We need the piece that ties a robot's round floor stand to the concrete. It sits inside the lower end of a steel tube of 550 mm bore and 4 mm wall, flush with the tube's end, and becomes one with it. Six M16 anchors hold it down, evenly spaced on a 450 mm circle about the tube's axis. The fitter tightens them from inside the stand. Before the stand is anchored, he also reaches up through the middle to drive screws at the top, so leave at least 350 mm open there. The arm above can tip the stand with about 5 kN m in any direction. The floor is hosed daily. 500 a year.

The anchors decide the thickness. Six share 5 kN m, which reaches them through the tube, at a radius of 275 mm, so at the worst one the tube lifts with 2 × 5,000 / (6 × 0.275) = 6.1 kN. The anchor sits 50 mm inside the tube wall, and that wall, 4 mm thick, is too thin to keep the ring from tilting. So the ring levers on its inner edge, 25 mm further in, and the anchor may pull 6.1 × 75 / 25 = 18 kN. The anchors must be rated for that in the floor's concrete. The ring bends most across the anchor's hole. Taking about 130 mm of ring as working with each anchor, less the 18 mm hole, 12 mm plate sees 6,100 × 50 / 2,688 = 113 MPa there, about half the yield of S235.

The ring is flat, so it is laser-cut with all its holes and needs no machining. Mild steel welds readily to the tube. The outside is 549.6 mm, which drops into the 550 mm bore with a gap small enough to weld. The 400 mm opening gives room for an arm and a tool, and still leaves 10 mm of plate inside a 30 mm anchor washer. The anchor holes are 18 mm. The ring is painted together with the welded stand.

The part in FreeCAD (millimetres):

```python
"""Floor ring."""

import math
import FreeCAD as App
import Part
from FreeCAD import Vector

CLEAR = {3: 3.4, 4: 4.5, 5: 5.5, 6: 6.6, 8: 9, 10: 11, 12: 13.5, 16: 18}


def polar(radius, angle):
    return (radius * math.cos(math.radians(angle)), radius * math.sin(math.radians(angle)))


def circle_of(pcd, count):
    """Points on a pitch circle: so many evenly, half a step off the first axis."""
    return [polar(pcd / 2, (k + 0.5) * 360 / count) for k in range(count)]


PEDESTAL_D = 558
PEDESTAL_WALL = 4
RING_T = 12
RING_D = PEDESTAL_D - 2 * PEDESTAL_WALL - 0.4


def sized(points, d):
    return [(*p, d) for p in points]


holes = [(0, 0, 400), *sized(circle_of(450, 6), CLEAR[16])]

piece = Part.makeCylinder(RING_D / 2, RING_T)
piece = piece.cut([Part.makeCylinder(d / 2, RING_T + 2, Vector(x, y, -1)) for x, y, d in holes])

result = piece
Part.show(result)
```
